A 60 mm servo motor drives a robot's wrist through a toothed belt, and this part must hold the motor to the cast housing and let it slide at least 4 mm along the belt for tensioning. About the motor's axis, with x along the belt, the housing offers four M5 threads at x = ±16, y = ±43 mm, level with the motor's flange, in a recess whose closed end has a radius of 58.6 mm; the motor has a 50 mm pilot and four M5 clearance holes on a 70 mm circle at 45°, with its screws put in from the motor's side. The belt pulls with up to 133 N beyond its pretension, reversing with each move, and 300 arms are built a year.

A flat plate does the whole job, because the housing's bosses and the motor's flange lie in one plane. Mild steel 6 mm thick lets the motor's M5 screws engage over 5 mm, a full diameter, so no nuts are needed behind the belt.

The four fixing holes are slots 5.5 mm wide with 5 mm of travel along the belt. Tensioning moves the motor square to its shaft, and screws with washers then clamp it. The centre hole is 50.3 mm and clears the pilot.

The outline is 104 by 70 mm, and narrows to 54 mm at the ends. With square ends its corners would strike the recess's round wall when the motor is drawn back; as it is, they clear it over the full travel.

Outline, slots and centre hole are laser-cut, and only the four threads need a drill and tap. Zinc protects it.

The part in CadQuery (millimetres):

```python
"""J5 motor plate.

The origin lies on the wrist joint's axis. The motor's axis runs along y at x = -207.5, z = 0, so the brief's y is z here.
The motor's flange and the housing's bosses bear on the face at y = -64; the belt runs on the other side.
"""

import cadquery as cq

CLEAR = {3: 3.4, 4: 4.5, 5: 5.5, 6: 6.6, 8: 9, 10: 11, 12: 13.5, 16: 18}
MOTOR_PILOT = 50
MOTOR_PCD = 70
MOTOR_SCREW = 5
PLATE_SCREW = 5
PLATE_T = 6
SLOT_TRAVEL = 5  # of the motor plates, to tension the belts
J5_CENTRES = 207.5
J5_MOTOR_Y = -64

J5_PLATE = [(-19, -44), (19, -44), (27, -24), (27, 24), (19, 44), (-19, 44), (-27, 24), (-27, -24)]

result = (
    cq.Workplane("XZ", origin=(-J5_CENTRES, J5_MOTOR_Y, 0))
    .polyline(J5_PLATE)
    .close()
    .offset2D(8)
    .extrude(PLATE_T)
    # slots for the plate's screws
    .rarray(2 * 16, 2 * 43, 2, 2)
    .slot2D(SLOT_TRAVEL + CLEAR[PLATE_SCREW], CLEAR[PLATE_SCREW])
    .cutBlind(PLATE_T)
    # the motor's pilot
    .pushPoints([(0, 0)])
    .circle((MOTOR_PILOT + 0.3) / 2)
    .cutBlind(PLATE_T)
    # tapped holes for the motor's screws
    .polarArray(MOTOR_PCD / 2, 45, 360, 4)
    .circle(MOTOR_SCREW / 2)
    .cutBlind(PLATE_T)
)
```
